- Top and sides of a counter-top cash drawer's case, and its visible skin. Must look clean and resist scratches indoors.
- Datum: centreline x = 0, front frame's face y = 0, base underside z = 0.
- Encloses a base 327.6 wide and a rear wall reaching z = 86, y = 348. It slides on from the front; the back stays open.
- The base rests on it at z = 0. M4 screws pass up through both at (±142, 14), (±138, 334), (±138, 70) and (±138, 270).
- Holds a front frame whose flat edge, 327.6 x 86, has its front face at y = 2. The raised part, 321 x 79 and centred at z = 43, must show through.
- 100 N may stand on the middle of the top; a separate cross-member, fixed under it at y = 174, takes the bending.
- At most 370 wide. 30,000 a year; mass matters.

With the bending taken by the cross-member, the skin can be thin. I use 0.8 mm DC01, blanked and pierced in one die, folded on the brake and powder coated. Unfolded it is about 565 x 347 mm, or 1.23 kg; each extra 0.2 mm would add 0.3 kg.

Top and sides are one piece, so no seam shows. The top corners have a 2.4 mm inside radius. Along the bottom the sides turn in by 32.6 mm, far enough to put 3 mm of metal beyond the screw holes at x = 138.

At the mouth, 4 mm lips on the top and sides turn inward. The frame's flat edge lies behind them and its raised part shows through the 322 mm opening. The long bends stop 2 mm behind the lips' front face, with slits at the corners, so the folds don't tear into each other and the brake's punch can pass.

The model, in CadQuery:

```python
"""Cover. Lies on its top, with the lips' face at y = 0."""

import cadquery as cq

WIDTH, DEPTH, HEIGHT, SHEET = 330, 348, 88, 0.8
COVER_R = 2.4
LIP = 4
SOLE = 31
RIM_RISE = 2
COVER_Y = RIM_RISE - SHEET
FEET = [(s * x, y) for x, y in ((142, 14), (138, DEPTH - 14)) for s in (-1, 1)]  # the rear screws stand further in, so that their nuts on the base clear the drawer's rollers
COVER_SCREWS = [(s * 138, y) for y in (70, 270) for s in (-1, 1)]
M4_HOLE = 5  # coarse, as the screws' nuts are welded to the base


def lip(plane, width, end):
    """A neck, a bend and a leg, with the corners rounded at the leg's end."""
    return (
        cq.Workplane(plane)
        .moveTo(start, 0)
        .lineTo(2 * SHEET, 0)
        .tangentArcPoint((0, 2 * SHEET), relative=False)
        .lineTo(0, LIP)
        .lineTo(SHEET, LIP)
        .lineTo(SHEET, 2 * SHEET)
        .tangentArcPoint((2 * SHEET, SHEET), relative=False)
        .lineTo(start, SHEET)
        .close()
        .extrude(width / 2, both=True)
        .edges(f"|Y and {end}")
        .fillet(0.5)
    )


length, neck = DEPTH - COVER_Y, 0.4
start, half, side = 2 * SHEET + neck, WIDTH / 2 - COVER_R - SHEET, HEIGHT - COVER_R - 3 * SHEET

# the top, the sides and the soles under the base
cover = (
    cq.Workplane("XY", origin=(0, start, 0))  # stops behind the lips, so that the brake's punch passes them
    .box(WIDTH, length - start, HEIGHT, centered=(True, False, False))
    .edges("|Y and <Z")
    .fillet(COVER_R + SHEET)
    .edges("|Y and >Z")
    .fillet(2 * SHEET)
    .faces("|Y")
    .shell(-SHEET)
)
opening = cq.Workplane("XY", origin=(0, length / 2, HEIGHT)).box(
    WIDTH - 2 * (SOLE + 2 * SHEET), 2 * length, 4 * SHEET
)
cover = cover.cut(opening).edges("|Z").edges(">Z").fillet(3)

cover = (
    cover.copyWorkplane(cq.Workplane("XY", origin=(0, -COVER_Y, HEIGHT)))
    .pushPoints(FEET + COVER_SCREWS)
    .circle(M4_HOLE / 2)
    .cutBlind(-2 * SHEET)
)

side_plane = cq.Plane(
    origin=(WIDTH / 2, 0, COVER_R + SHEET + side / 2 + 0.6), xDir=(0, 1, 0), normal=(0, 0, 1)
)
side_lip = lip(side_plane, side - 1.2, "<X")
top_lip = lip(cq.Plane.named("YZ"), 2 * (half - SHEET), ">Z")  # a relief slit at each end

result = cover.union(side_lip).union(side_lip.mirror("YZ")).union(top_lip)
```
